- Holds the electrical housing on a plasma chamber's lid. Four fasteners share the job, and two of them are this part.
- Datum: the top face of the aluminium lid ring. It has M8 threads, 24 deep, at ±275, ±275 from the chamber's axis.
- On the ring stand a thin screen, a coil housing and a floor plate, whose top is at 249.5. The plate's holes are 9 across.
- The housing's rounded corner passes 24 from the rod's axis.
- When the lid is raised by the housing, ring and window, about 48 kg, hang from the four: 120 N each.
- One rod goes in, and is tightened, through a hole 16 across in a sheet 131 above the plate.
- Cleanroom air, no flaking coatings.
- Twelve per system, 720 a year.

The rod must span 249.5 mm and still be tightened through a 16 mm hole. That hole decides the head. A usual M8 hexagon is 13 across flats, and its socket would not pass. This one is 10 across flats and 6 high, on a round collar 13 across and 2 thick that bears on the plate round the 9 mm hole.

Under the head the rod is 270 long, so 20.5 mm go into the ring. That is 2.5 diameters, which suits a steel thread in aluminium. The thread is 28 long, so it runs out above the ring and the rod can't bottom on its plain shank.

The hanging load is small: 120 N on M8's 36.6 mm² is 3 N/mm². The 8 mm size leaves the rest for clamping the stack.

The head is upset from plain rod and the thread rolled, so hardly any metal is cut away; only the hexagon is milled. Stainless 304 needs no plating that could flake.

The part in build123d (millimetres):

```python
"""Tie rod. z = 0 is the underside of its head, 249.5 above the lid ring's top face; the thread points down."""

import math
from build123d import *

ADD, CUT = Mode.ADD, Mode.SUBTRACT
TIE_L = 270
TIE_HEAD = (13, 8)


def filleted(points, radii, closed):
    """A wire through the points, with each corner rounded by its radius."""
    points, stops = [Vector(p) for p in points], []
    for k, (p, r) in enumerate(zip(points, radii)):
        if not r or not closed and k in (0, len(points) - 1):
            stops.append([p])
            continue
        a, b = (points[k - 1] - p).normalized(), (points[(k + 1) % len(points)] - p).normalized()
        half = math.acos(a.dot(b)) / 2
        stops.append([p + a * (r / math.tan(half)), p + (a + b).normalized() * (r / math.sin(half) - r), p + b * (r / math.tan(half))])
    edges = []
    for k, stop in enumerate(stops):
        if len(stop) == 3:
            edges.append(Edge.make_three_point_arc(*stop))
        onward = stops[(k + 1) % len(stops)][0]
        if (closed or k + 1 < len(stops)) and (onward - stop[-1]).length > 1e-6:
            edges.append(Edge.make_line(stop[-1], onward))
    return Wire(edges)


def outline(*corners):
    """A sketch with corners (u, v) or (u, v, radius)."""
    if sum(a[0] * b[1] - a[1] * b[0] for a, b in zip(corners, corners[1:] + corners[:1])) < 0:
        corners = corners[::-1]
    return Face(filleted([c[:2] for c in corners], [c[2] if len(c) > 2 else 0 for c in corners], True))


def disc(d, u=0, v=0):
    return Face(Wire.make_circle(d / 2, Plane((u, v, 0))))


def polygon(sides, across_flats, r=0):
    corner = Vector(across_flats / 2, across_flats / 2 * math.tan(math.pi / sides))
    return outline(*[(p.X, p.Y, r) for p in (corner.rotate(Axis.Z, 360 / sides * k) for k in range(sides))])


def prism(axis, sketches, span, mode=ADD):
    """Extrudes over a span of the axis. Sketches are in (y, z) for x, (x, z) for y and (x, y) for z."""
    low, high = sorted(span)
    plane = {"x": Plane.YZ.offset(low), "y": Plane.XZ.offset(-high), "z": Plane.XY.offset(low)}[axis]
    faces = [plane * face for sketch in (sketches if isinstance(sketches, list) else [sketches]) for face in sketch.faces()]
    extrude(faces, amount=high - low, dir=plane.z_dir, mode=mode)


def turned(*profile, mode=ADD):
    revolve(Plane.XZ * outline(*profile), Axis.Z, mode=mode)


d, high = TIE_HEAD
with BuildPart() as rod:
    turned((0, -TIE_L), (4, -TIE_L), (4, 0), (d / 2, 0), (d / 2, high), (0, high))
    prism("z", disc(2 * d) - polygon(6, 10), (2, high), CUT)

result = rod.part
```
